The electronics of a survey drone sit on a removable deck over a hatch in its upper plate. Datum: aircraft centre, deck underside, nose to −y, mm.

- The hatch is 104 × 88, with a bay 50 wide that runs forward to y −72.
- M3 threads for the deck: (±57, ±28).
- Screw heads, 5.7 across, stand on the upper plate at (±70, ±12), (±35, ±60.6) and (±55.8, ±48.6).
- The flight controller stands on a 36 × 36 foam pad at (0, −48).
- A receiver at (24, 16) and a radio at (−24, 16), each 32 × 50, take M2.5 screws from below at y −4 and 36.
- An oval cable bush, 54 × 12, lies at (0, −17), long side across.

The radio gives off up to 4 W, which must reach the upper plate, in air of up to 55 °C. The load is 0.12 kg of electronics. 100 a year.

With so little weight to carry, heat picks the material. A printed deck would hold the units but trap the radio's 4 W. A 1.5 mm sheet of 6061 spreads it and passes it into the upper plate where the deck lies on the hatch's rim. The rise of the radio at rest, about 30 K by estimate, is still to be measured.

The deck is routed flat, with no bends. Its outline laps over the sides of the hatch, and a tongue 56 mm wide runs forward over the bay to carry the flight controller. Between the screw heads the edge steps in and slants, and stays about 4 mm or more from every head, so the deck lies flat on the upper plate between them.

One slot, 54 × 12 mm, between the controller and the two units behind it takes the bush for the cables that pass through the deck. Four M3 screws hold the deck, so it lifts off with everything on it.

The model, in build123d:

```python
"""Avionics deck. Closes the hatch and comes off with controller, receiver and radio on it. It leads the radio's heat into the upper plate"""

from build123d import *

CLEAR = {2: 2.4, 2.5: 2.9, 3: 3.2, 4: 4.3}
RECEIVER_AT = (24, 16)
RADIO_AT = (-24, 16)
UNIT_PITCH = 40
UNIT_SCREWS = [(x, y + s * UNIT_PITCH / 2) for x, y in (RECEIVER_AT, RADIO_AT) for s in (1, -1)]
WAY_W = 12
DECK_T = 1.5
DECK_WAY = (0, -17)
DECK_WAY_L = 54
DECK_SCREWS = [(x, y) for x in (57, -57) for y in (28, -28)]
UP = (0, 0, 1)
STANDING = (Align.CENTER, Align.CENTER, Align.MIN)
CUT = Mode.SUBTRACT


def both(half):
    """A closed outline from its +x half."""
    return [*half, *[(-x, y) for x, y in reversed(half) if x]]


def outline(points, radius=0, inset=0):
    with BuildSketch(mode=Mode.PRIVATE) as s:
        area = sum(a[0] * b[1] - a[1] * b[0] for a, b in zip(points, [*points[1:], points[0]]))
        Polygon(*(points if area > 0 else points[::-1]), align=None)
        if inset:
            offset(amount=-inset, kind=Kind.INTERSECTION)
        if radius:
            fillet(s.vertices(), radius)
    return s.sketch


def slab(sketch, start, end, mode=Mode.ADD, plane=Plane.XY):
    """Extrudes a sketch or outline between two offsets of a plane (the offset of Plane.XZ is -y)."""
    sketch = outline(sketch) if isinstance(sketch, list) else sketch
    extrude(plane.offset(start) * sketch, end - start, dir=plane.z_dir, mode=mode)


def pegs(starts, way, d, length, mode=Mode.ADD):
    with Locations(*[Plane(start, z_dir=way).location for start in starts]):
        Cylinder(d / 2, length, align=STANDING, mode=mode)


def holes(starts, way, d, depth):
    pegs(starts, way, d, depth, CUT)


def level(points, z):
    return [(x, y, z) for x, y in points]


def slots(places, length, width, angle=0):
    with BuildSketch(mode=Mode.PRIVATE) as s:
        with Locations(*places):
            SlotOverall(length, width, rotation=angle)
    return s.sketch


with BuildPart() as p:
    slab(outline(both([(28, -76), (28, -47), (50, -43), (62, -34), (62, 34), (49, 45)]), 3), 0, DECK_T)
    holes(level(DECK_SCREWS, 0), UP, CLEAR[3], DECK_T)
    holes(level(UNIT_SCREWS, 0), UP, CLEAR[2.5], DECK_T)
    slab(slots([DECK_WAY], DECK_WAY_L, WAY_W), 0, DECK_T, CUT)

result = p.part
```
